A 0.94 kg mapping drone with a foam body lands on its belly, on grass and stubble, at about 8 m/s. This part takes the wear. Positions are measured aft from the nose, on the centre line.

- Protect the belly from about 70 mm to 326 mm, where the tail skid takes over. The tail skid's sole is 20 mm wide and starts 2 mm below the foam.
- Leave an ultrasonic sensor free at 93 mm and a small camera at 123 mm. Their wells in the foam are 21 and 16 mm wide, 3.5 mm above the belly's face.
- Leave a crop camera free at 237 mm. It is 59 mm wide and 41 mm long, and its lenses lie 14 mm above the foam. The outermost lens is 19 mm off the centre line, and the view is 71° across and 53° along.
- No edge may scoop soil into an opening.
- It lives in sun and damp.
- 5,000 a year.

The part must slide over soil and still leave three openings, so every forward-facing lip matters. I mould it in ASA, which stands sunlight, as a 1.2 mm skin that follows the belly.

The crop camera's window is 63 × 49 mm. Its outermost ray lands at 19 + 15.2 × tan 35.5° = 29.8 mm, inside the half width of 31.5. Beside the window the skid is up to 82 mm wide, which leaves a runner of up to 9.7 mm on each side. It narrows to 6.6 mm at the rear corners. At the window's rear the skin turns up at 45° for about 4.5 mm, so the aircraft rides over loose soil. This ramp starts level with the sole and spans the whole rear edge. A ramp of 51 mm would leave 6 mm of the window's 1.2 mm edge facing forward at each corner, which scoops soil where the belly sinks in by more than 4 mm, and one that starts 0.6 mm above the sole's face would leave a square step. To keep the ramp's ends clear of the foam, the window narrows from 63 to 61 mm toward its rear corners, and its rear edge bows forward by 5 mm there. The half width of 30.5 mm still clears the outermost ray by 0.7 mm.

The two round openings are 45° funnels that reach up to the wells' 21 and 16 mm bores. They have no sharp rim at the sole, and they cover the foam's edge.

Over the last 7.5 mm the sole thickens to 2 mm under the foam. It meets the tail skid level, and soil passes from one to the other.

The front edge, at 70 mm, is 26 mm wide and has a 0.9 mm bevel at 45°. A square edge would stand 1.2 mm proud of the foam that the skid is glued to, so stubble could catch it and peel the skid off; the bevel leaves 0.3 mm of it. The sides face forward too where the skid widens, most of all from 155 to 230 mm, where it goes from 32 to 82 mm wide. So the bevel is carried back to 230 mm on both sides. It fades out over the next 12 mm, since an abrupt end would be a new lip. It takes up to 0.9 mm off the width on which each runner slides.

CAD program (FreeCAD, mm):

```python
"""Belly skid. Takes the belly landing, and runs on to the tail skid. y runs aft from the nose and z up; the foam's lowest face lies at z = 1"""

import math
import FreeCAD as App
import Part
from FreeCAD import Vector

ROOT = 117  # wing joint, from the centre line
NOSE_Y, NOSE_Z, LENS_TILT = 6, 30, 22  # middle of the nose face, which looks down as the lens does
TAIL_Y = 403
AIRFOIL = [(0, 0, 0), (0.01, 6, 5), (0.03, 11, 8), (0.06, 15, 10.5), (0.12, 19.5, 13), (0.2, 22, 14.5), (0.3, 22, 15),
           (0.4, 20, 14.5), (0.5, 16.5, 14), (0.65, 9.5, 12), (0.78, 4, 9), (0.9, 2, 5), (1, 1.5, 1.5)]
EDGE = 1.5  # half the trailing edge
ROOT_NOSE, ROOT_TAIL = (120, 18), (430, 36.2)  # y, z of the chord's ends at the wing joint
LEADING_EDGE = [(0, 6, 30), (24, 6, 30), (30, 14, 29.5), (35, 31, 28.5), (44, 54, 26), (60, 77, 23), (80, 95, 20.5), (100, 109, 19),
                (ROOT, *ROOT_NOSE), (135, 133, 18), (146, 150, 19), (150, 190, 20)]
HUMP = [(6, 54, 40, 0.5), (14, 62, 50, 0.5), (31, 71, 54, 0.52), (54, 78.5, 58, 0.58), (78, 82.5, 64, 0.72), (110, 85.5, 82, 1.2),
        (150, 86.5, 105, 2.2), (200, 84, 114, 2.9), (245, 78.5, 114, 3.7), (295, 71, 106, 4.5), (345, 64.5, 82, 4.6), (375, 58.5, 52, 3.3),
        (386, 56, 39, 2.6), (TAIL_Y, 50, 25, 2.3)]
BELLY = [(6, 6, 40, 0.5), (14, 1.5, 50, 0.5), (31, 1, 54, 0.52), (54, 1, 58, 0.58), (78, 1, 64, 0.72), (110, 1, 78, 1), (150, 1, 88, 1.25),
         (200, 2, 90, 1.4), (245, 4, 86, 1.45), (295, 7.5, 75, 1.45), (345, 11, 57, 1.3), (375, 14, 44, 1.5), (386, 15.5, 37, 1.7), (TAIL_Y, 23, 25, 2.2)]
BLEND = 3  # how tightly the hump runs into the wing
CHORD_END = [(0, 390, 35), (60, 390, 35), (95, 414, 36), (ROOT, *ROOT_TAIL), (150, 432, 36.5)]  # x, y, z
SHOULDER, SHOULDER_RISE, SHOULDER_DIHEDRAL = (101, 382, 44.3), 3.6, 2
SHOULDER_FROM, SHOULDER_CREASE = 250, 1.2  # it lies under the wing's top at this y, and the crease between them is eased over this height
SWELL_X = [(0, 0), (45, 0), (80, 0.95), (98, 1), (150, 1)]
SWELL_Y = [(0, 0), (300, 0), (345, -4), (366, -5.2), (388, 5), (TAIL_Y, 5)]
TAIL_SWEEP, TAIL_RAMP = 6, 40  # the underside rises to the trailing edge: that edge's sweep, and the angle of the rise


def cache(function):
    """Keeps a function's results."""
    kept = {}

    def call(*args):
        if args not in kept:
            kept[args] = function(*args)
        return kept[args]

    return call


def curve(rows, at):
    """The row at `at` (first column) on smooth curves that pass through the rows and never overshoot them."""
    k = min(max(sum(r[0] <= at for r in rows) - 1, 0), len(rows) - 2)
    a, b = rows[k], rows[k + 1]
    h = b[0] - a[0]
    t = min(max((at - a[0]) / h, 0), 1)

    def slope(i, c):
        p, q = ((rows[j + 1][c] - rows[j][c]) / (rows[j + 1][0] - rows[j][0]) for j in (max(i - 1, 0), min(i, len(rows) - 2)))
        return 2 * p * q / (p + q) if p * q > 0 else 0

    return [(1 + 2 * t) * (1 - t) ** 2 * a[c] + t * (1 - t) ** 2 * h * slope(k, c) + t * t * (3 - 2 * t) * b[c]
            + t * t * (t - 1) * h * slope(k + 1, c) for c in range(1, len(a))]


def steps(a, b, count):
    return [a + (b - a) * k / count for k in range(count + 1)]


def spaced(points, count):
    """Points at even steps along a run of points."""
    run = [0]
    for a, b in zip(points, points[1:]):
        run.append(run[-1] + math.dist(a, b))
    spots = [(min(sum(r <= s for r in run), len(run) - 1) - 1, s) for s in steps(0, run[-1], count)]
    return [tuple(u + (v - u) * (s - run[i]) / (run[i + 1] - run[i]) for u, v in zip(points[i], points[i + 1])) for i, s in spots]


AIRFOIL_BY_ROOT = [(math.sqrt(t), up, down) for t, up, down in AIRFOIL]


def airfoil(share, upper=1.0, lower=1.0):
    """Height above and depth below the chord line."""
    share = min(max(share, 0), 1)
    up, down = curve(AIRFOIL_BY_ROOT, math.sqrt(share))
    keep = EDGE * share ** 0.5
    return keep + (up - keep) * upper, keep + (down - keep) * lower


def shoulder_z(x, y):
    return SHOULDER[2] + (y - SHOULDER[1]) * math.tan(math.radians(SHOULDER_RISE)) + (x - SHOULDER[0]) * math.tan(math.radians(SHOULDER_DIHEDRAL))


def wing_heights(x, y):
    """The wing's part of the body, with the shoulder: z of its middle."""
    (nose, nose_z), (tail, tail_z) = curve(LEADING_EDGE, x), curve(CHORD_END, x)
    share = min(max((y - nose) / (tail - nose), 0), 1)
    up, down = airfoil(share)
    step = shoulder_z(x, y) - nose_z - share * (tail_z - nose_z) - up
    top = (max(step, 0) + max(SHOULDER_CREASE - abs(step), 0) ** 2 / (4 * SHOULDER_CREASE)) * (y > SHOULDER_FROM)
    under = curve(SWELL_X, x)[0] * curve(SWELL_Y, y)[0]
    lift = (top + under) / 2
    return nose_z + share * (tail_z - nose_z) + lift, up + top - lift, down - under + lift


@cache
def half_width(y):
    inside, outside = LEADING_EDGE[1][0], LEADING_EDGE[-1][0]
    for _ in range(30):
        x = (inside + outside) / 2
        inside, outside = (x, outside) if curve(LEADING_EDGE, x)[0] < y else (inside, x)
    return outside


@cache
def hump_rows(y):
    """For hump and belly: half width, hollowness, and what they add to the wing on the centre line."""
    mid, *wing = wing_heights(0, y)
    return [((wide ** -10 + half_width(y) ** -10) ** -0.1, hollow, max(abs(z - mid) ** BLEND - w ** BLEND, 0))
            for (z, wide, hollow), w in zip((curve(HUMP, y), curve(BELLY, y)), wing)]


def body_heights(x, y):
    """z of the body's top and underside: wing and hump, run together."""
    x = abs(x)
    mid, up, down = wing_heights(x, y)
    edge = SHOULDER[1] + (x - SHOULDER[0]) * math.tan(math.radians(TAIL_SWEEP))
    wing = up, min(down, (edge - y) * math.tan(math.radians(TAIL_RAMP)) + EDGE)
    stub = math.sqrt(max(1 - (max(x - ROOT - 3, 0) / (LEADING_EDGE[-1][0] - ROOT - 3)) ** 2, 0))
    bells = [tall * max(1 - (x / wide) ** 2, 0) ** (hollow * BLEND) for wide, hollow, tall in hump_rows(y)]
    return [mid + way * stub * (bell + max(w, 0) ** BLEND) ** (1 / BLEND) for way, bell, w in zip((1, -1), bells, wing)]


def leaned(x, y, z):
    """The sections near the nose lean with its face."""
    return Vector(x, y + (NOSE_Z - z) * math.tan(math.radians(LENS_TILT)) * max(1 - (y - NOSE_Y) / 90, 0) ** 2, z)


@cache
def body_ring(y, count=22):
    """A section's points, from the crown round the right side to the keel and back, so that the skin's seam lies on the crown."""
    xs = [half_width(y) * math.sin(t) for t in steps(0, math.pi / 2, 120)]
    zs = [body_heights(x, y) for x in xs]
    half = spaced([(x, z[1]) for x, z in zip(xs, zs)], count) + spaced([(x, z[0]) for x, z in zip(xs, zs)][::-1], count)[1:]
    return [leaned(x, y, z) for x, z in [(-x, z) for x, z in half[::-1]] + half[1:-1]]


BODY_STATIONS = [6, 9.5, 14, 19.5, 26, 33, 41, 49, 57, 65, 73, 81, 88, 95, 102, 109, 116, 124, 133, 144, 157, 172, 190, 210, 231,
                 252, 273, 293, 312, 329, 344, 357, 368, 378, 386, 393, 398.5, TAIL_Y]
NOSE_WAY = Vector(0, -math.cos(math.radians(LENS_TILT)), -math.sin(math.radians(LENS_TILT)))


def loft(wires):
    """A smooth solid through the wires."""
    return Part.makeLoft(wires, True, False, False, 8)


def body_skin(proud=0.0, rear=320):
    """The centre body, with stubs that run on past the wing joints; proud: a cover's face, so far outside the foam, which ends ahead of `rear`."""
    wires, stations = [], [y for y in BODY_STATIONS if y < rear or not proud]
    for y in stations:
        ring = body_ring(y)
        if proud:
            normals = [(b - a).cross(ring[(k + 1) % len(ring)] - ring[k - 1]).normalize() for k, (a, b) in enumerate(zip(ring, body_ring(y + 2)))]
            square = NOSE_WAY if y == stations[0] else Vector(0, 1, 0) if y == stations[-1] else Vector()
            ring = [p + (n - square * n.dot(square)) * proud
                    + (square * proud if y == stations[0] else Vector()) for p, n in zip(ring, normals)]
        section = Part.BSplineCurve()
        section.interpolate(Points=ring, PeriodicFlag=True, Parameters=[float(k) for k in range(len(ring) + 1)])
        wires.append(Part.Wire([section.toShape()]))
    return loft(wires)


HINGE_Y = 358  # where the hinge line crosses the wing joint
SPLIT_TILT = 5.5


def smooth(points, z=0):
    """A smooth edge through x, y points, at height z."""
    spline = Part.BSplineCurve()
    spline.interpolate([Vector(x, y, z) for x, y in points])
    return spline.toShape()


COVER_Y = 326
CAMERA_WIDE = 59
CAMERA_LONG = 41
CAMERA_V, CAMERA_W = -121.5, -3  # its middle, and its underside: the lenses lie 14 above the keel, out of the stubble
CAMERA_Y = HINGE_Y + CAMERA_V * math.cos(math.radians(SPLIT_TILT)) - CAMERA_W * math.sin(math.radians(SPLIT_TILT))
BELLY_WINDOW = (CAMERA_WIDE / 2 + 2, CAMERA_Y - CAMERA_LONG / 2 - 2, CAMERA_Y + CAMERA_LONG / 2 + 6)  # half width, front, rear
RAMP_LONG = 4.5  # the skid turns up into the window's rear, so that it rides over soil
WINDOW_END, WINDOW_BOW = BELLY_WINDOW[0] - 1, 0.0054  # half width of the window's rear edge, which lies WINDOW_BOW * x² further forward: the ramp spans it, clear of the foam
RANGER_Y = 93
DOWN_CAMERA_Y = 123
WELLS = [(RANGER_Y, 21, 19), (DOWN_CAMERA_Y, 16, 9)]  # y, and the bore at the foot and at the top
WELL_FOOT = 4.5
SKID_EDGE, SKID_THICK = [(13, 70), (20, 84), (19, 120), (16, 155), (23, 188), (38, 212), (38, 255), (31, 273), (17, 286), (11, 302), (10, COVER_Y)], 1.2
SKID_BEVEL = [(0.6, 0.3), (0.6, -1.8), (-1.5, -1.8)]  # the wedge that takes 0.9 off the sole's edge: outward from that edge, and z from the foam


def funnels(wall=0.0):
    """The mouths of the two round wells: the skid's face, or one so far behind it"""
    return [Part.makeCone(foot / 2 + wall * math.sqrt(2) + WELL_FOOT + 1, foot / 2 + wall * math.sqrt(2), WELL_FOOT + 1, Vector(0, y, -1))
            for y, foot, _ in WELLS]


def skid_zone():
    low = -5
    (front_x, front_y), (rear_x, rear_y) = SKID_EDGE[0], SKID_EDGE[-1]
    wire = Part.Wire([
        smooth(SKID_EDGE, low),
        Part.makeLine(Vector(rear_x, rear_y, low), Vector(-rear_x, rear_y, low)),
        smooth([(-x, y) for x, y in SKID_EDGE[::-1]], low),
        Part.makeLine(Vector(-front_x, front_y, low), Vector(front_x, front_y, low)),
    ])
    return Part.Face(wire).extrude(Vector(0, 0, 25))


def skid_ramp(profile, rear=BELLY_WINDOW[2], half=WINDOW_END + 0.1, bow=WINDOW_BOW):
    """A side profile, measured from y = rear and from the belly, drawn across the keel; toward both sides it lies bow * x² further forward."""
    rows = [[(x, rear + y - bow * x * x, z) for y, z in profile] for x in steps(-half, half, 8)]
    return loft([Part.makePolygon([Vector(x, y, body_heights(x, y)[1] + z) for x, y, z in row], True) for row in rows])


def side_bevel():
    """The wedge along the left edge, back to where the skid is widest. There it runs on straight, so that the bevel fades out"""
    side = smooth(SKID_EDGE)
    spots = [side.getParameterByLength(side.Length * t) for t in steps(0, 0.62, 20)]
    run = [(side.valueAt(u), side.tangentAt(u)) for u in spots]
    (start, ahead), (end, aft) = run[0], run[-1]
    run = [(start - ahead * 3, ahead), *run, (end + aft * 8, aft), (end + aft * 16, aft)]
    rows = [[(p.x + out * way.y, p.y - out * way.x, z) for out, z in SKID_BEVEL] for p, way in run]
    return loft([Part.makePolygon([Vector(x, y, body_heights(x, y)[1] + z) for x, y, z in row], True) for row in rows])


def belly_window():
    """The camera's window, with its front corners rounded."""
    wide, front, rear = BELLY_WINDOW
    low, radius = -5, 5
    inset = radius * (1 - math.sqrt(0.5))  # from a corner's sides to the middle of its arc
    bow = [(x, rear - WINDOW_BOW * x * x) for x in steps(WINDOW_END, -WINDOW_END, 8)]
    wire = Part.Wire([
        smooth(bow, low),
        Part.makeLine(Vector(*bow[-1], low), Vector(-wide, rear - 15, low)),
        Part.makeLine(Vector(-wide, rear - 15, low), Vector(-wide, front + radius, low)),
        Part.Arc(Vector(-wide, front + radius, low), Vector(-wide + inset, front + inset, low), Vector(-wide + radius, front, low)).toShape(),
        Part.makeLine(Vector(-wide + radius, front, low), Vector(wide - radius, front, low)),
        Part.Arc(Vector(wide - radius, front, low), Vector(wide - inset, front + inset, low), Vector(wide, front + radius, low)).toShape(),
        Part.makeLine(Vector(wide, front + radius, low), Vector(wide, rear - 15, low)),
        Part.makeLine(Vector(wide, rear - 15, low), Vector(*bow[0], low)),
    ])
    return Part.Face(wire).extrude(Vector(0, 0, 20))


skid = body_skin(SKID_THICK, COVER_Y + 10).common(skid_zone())
skid = skid.cut(body_skin().cut(funnels(SKID_THICK)))
skid = skid.cut([*funnels(), belly_window()])
bevel = side_bevel()
skid = skid.cut([skid_ramp([(-out, z) for out, z in SKID_BEVEL], SKID_EDGE[0][1], SKID_EDGE[0][0] + 2, 0),
                 bevel, bevel.mirror(Vector(0, 0, 0), Vector(1, 0, 0))])  # so that stubble can't peel it off
skid = skid.fuse(skid_ramp([(-0.1, -SKID_THICK), (0.8, -0.6), (0.7 - RAMP_LONG, RAMP_LONG - 0.5), (-0.1 - RAMP_LONG, RAMP_LONG - SKID_THICK)]))  # starts level with the sole
skid = skid.fuse(skid_ramp([(-12, -0.7), (-0.3, -0.7), (-0.4, -2)], COVER_Y, SKID_EDGE[-1][0] - 1, 0))  # leads the soil onto the tail skid

result = skid.removeSplitter()
Part.show(result)
```
